Hold a small video camera between the two decks of a quadcopter's nose, one of these on each side. The pilot sets the tilt by hand, from 0 to 40 degrees upward, and it must stay there in flight and in rough landings.

Take distances forward from the craft's centre and up from the lower deck's top face. The camera is 19 mm wide with an M2 thread in each side; its pivot is 65 mm forward and 10 mm up. The decks are 25 mm apart, the lower 3 mm thick and the upper 2 mm. Each has a slot 8.05 x 2.05 mm, centred 55 mm forward, whose inner long side is in line with the camera's flank. A deck spacer leaves 2.6 mm of room outside the camera at 71 mm forward.

There should be no extra screws to the decks. Yearly need: 6,000.

The slots fix a plate of 2 mm, which also fits the 2.6 mm of room beside the spacer. I rout it from T700 carbon-epoxy laminate, stiff enough to clamp the camera by friction when its M2 screws are tight.

Tabs 8 mm long enter both decks, so no fastener is needed. The body between them is 25.08 mm high against a gap of 25 mm, and the decks pinch it as they are screwed together. The lower tab ends 0.2 mm inside its deck, so nothing stands out below.

A cutter can't leave a sharp inner corner, and a rounded one would hold the shoulders off the decks. Round reliefs at the four tab roots clear this. The pivot hole is 2.2 mm with lead-ins on both faces. The plate runs from 44 to 83 mm forward, its upper front corner is rounded to 17 mm, and a small triangular window saves weight.

The model, in build123d:

```python
"""Camera cheek. Drawn flat: x runs forward, y up from the bottom plate."""

import math
from build123d import *

BOTTOM_T = 3
TOP_T = 2
CHEEK_T = 2
BUTTON_H = 1.65
DECK_GAP = 25
BOTTOM_Z = BUTTON_H
ARM_Z = BOTTOM_Z + BOTTOM_T
M3_CLEAR, M2_CLEAR, M3_CLOSE = 3.2, 2.2, 3.1  # screw holes; this plate has only the M2 one
LEAD_IN = 0.3
CAMERA_AT = (0, 65, ARM_Z + 10)
TAB_Y = 55
TAB_L = 8
CHEEK_PINCH = 0.04  # at each deck: the cheeks stand taller than the standoffs, and the decks clamp them


def rounded(corners):
    """A flat face through corners (x, y, radius)."""
    if sum(a[0] * b[1] - a[1] * b[0] for a, b in zip(corners, corners[1:] + corners[:1])) < 0:
        corners = corners[::-1]
    arcs = []
    for before, (x, y, r), after in zip(corners[-1:] + corners[:-1], corners, corners[1:] + corners[:1]):
        at = Vector(x, y)
        a, b = ((Vector(*p[:2]) - at).normalized() for p in (before, after))
        half = math.acos(a.dot(b)) / 2
        arcs.append((at + a * (r / math.tan(half)), at + (a + b).normalized() * (r / math.sin(half) - r), at + b * (r / math.tan(half)), r))
    edges = []
    for (start, middle, end, r), following in zip(arcs, arcs[1:] + arcs[:1]):
        edges += [Edge.make_three_point_arc(start, middle, end)] if r else []
        edges.append(Edge.make_line(end, following[0]))
    return Face(Wire(edges))


def screw_mouths(plate):
    """The rims of a plate's screw holes, on both faces."""
    return plate.edges().filter_by(GeomType.CIRCLE).filter_by(lambda edge: edge.is_closed and round(2 * edge.radius, 2) in (M2_CLEAR, M3_CLOSE, M3_CLEAR))


a, b, foot, head = TAB_Y - TAB_L / 2, TAB_Y + TAB_L / 2, -CHEEK_PINCH, DECK_GAP + CHEEK_PINCH
outline = [(44, foot, 1), (a, foot, 0), (a, -BOTTOM_T + 0.2, 0.5), (b, -BOTTOM_T + 0.2, 0.5), (b, foot, 0), (83, foot, 1), (83, head, 17),
           (b, head, 0), (b, DECK_GAP + TOP_T, 0.5), (a, DECK_GAP + TOP_T, 0.5), (a, head, 0), (44, head, 1)]
with BuildPart() as cheek:
    with BuildSketch():
        add(rounded(outline))
        with Locations(*[(x, y) for x in (a - 0.6, b + 0.6) for y in (foot - 0.6, head + 0.6)]):
            Circle(0.9, mode=Mode.SUBTRACT)  # reliefs at the tabs' roots
        add(rounded([(47.5, 3.5, 1), (56, 3.5, 1), (47.5, 10, 1)]), mode=Mode.SUBTRACT)
        with Locations((CAMERA_AT[1], CAMERA_AT[2] - ARM_Z)):
            Circle(M2_CLEAR / 2, mode=Mode.SUBTRACT)
    extrude(amount=CHEEK_T)
    chamfer(screw_mouths(cheek), LEAD_IN)

result = cheek.part
```
